- Carries probe leads across the top of a chiller's cabinet and steadies the upper edge of its control panel.
- Datum: the screw hole at the rear, on an upright plastic face that looks forward. A 4.2 screw comes through this face from behind and needs a thread to bite in.
- Front: one boss with a pilot for a 4.2 screw, 246.6 forward and 7.3 higher. Its face slopes at 50° to horizontal and looks down and back.
- Leads of 3 mm are tied along the way.
- Load: up to 20 N of thumb pressure, pushed from front to rear.
- Air to 50 °C, dry.
- Needed: 4,000 a year.

It is a bridge and a light brace in one, so a folded strip will do: galvanised steel, 20 x 1.5 mm, laser cut and bent at both ends. No tool has to be paid for.

The front end lies on the sloping boss, the middle runs level to the rear, and the rear end turns down against the upright face. The level part is 237 mm long. As a pinned column it buckles at π² x 210,000 x 5.6 / 237² = about 207 N, ten times the push. The push also acts up to 17 mm below the strip, which bends it with 20 x 17 / 7.5 = 45 MPa.

The front hole is 4.5 mm, free for its screw. The rear one is 3.3 mm, so the screw from behind cuts its thread in the steel and no nut has to be held inside the cabinet. The plain strip takes cable ties anywhere.

CAD program (OpenSCAD, mm):

```openscad
// Cable support. The brief's datum, the rear screw hole, is at x = 0, y = 112.5, z = 350; forward is -y and up is z.

$fn = 96;

PILOT = 3.3;
CLEAR = 4.5;
PANEL_TILT = 50;
PANEL = [0, -180, 334.5];  // origin of the control panel's sloping plane
SEAT_N = -20.5;
BRIDGE_V = 47;
SHEET = 1.5;
BEND_R = 2;
BRIDGE_Y = 112.5;
BRIDGE_Z = 350;
WIDTH = 20;

function dir(a) = [cos(a), sin(a)];

// y and z of the middle of a sheet that lies on the control panel's boss.
function behind_panel(v, thickness = SHEET) =
    [PANEL[1], PANEL[2]] + v * dir(PANEL_TILT)
    + (SEAT_N - thickness / 2) * dir(PANEL_TILT + 90);

// One face of a bend, as an arc of radius r between two headings of the strip.
function bend(corner, from, to, r) =
    let (
        steps = $fn / 4,
        centre = corner - (BEND_R + SHEET / 2) / cos((from - to) / 2) * dir((from + to) / 2 + 90)
    )
    [for (i = [0 : steps]) centre + r * dir(from + (to - from) * i / steps + 90)];

start = behind_panel(BRIDGE_V - 6.5);
knee = behind_panel(BRIDGE_V + 13);
rear = BRIDGE_Y - SHEET / 2;
top = [rear, knee[1]];
end = [rear, BRIDGE_Z - 8];

// The bent strip, seen from the side: y and z.
module profile() {
    across = SHEET / 2 * dir(PANEL_TILT + 90);
    polygon(concat(
        [start + across],
        bend(knee, PANEL_TILT, 0, BEND_R + SHEET),
        bend(top, 0, -90, BEND_R + SHEET),
        [end + [SHEET / 2, 0], end - [SHEET / 2, 0]],
        bend(top, -90, 0, BEND_R),
        bend(knee, 0, PANEL_TILT, BEND_R),
        [start - across]
    ));
}

module support() {
    difference() {
        rotate([90, 0, 90])
            linear_extrude(WIDTH, center = true)
                profile();

        translate([0, rear, BRIDGE_Z])
            rotate([90, 0, 0])
                cylinder(d = PILOT, h = 5, center = true);

        translate(PANEL)
            rotate([PANEL_TILT, 0, 0])
                translate([0, BRIDGE_V, SEAT_N])
                    cylinder(d = CLEAR, h = 5, center = true);
    }
}

support();
```
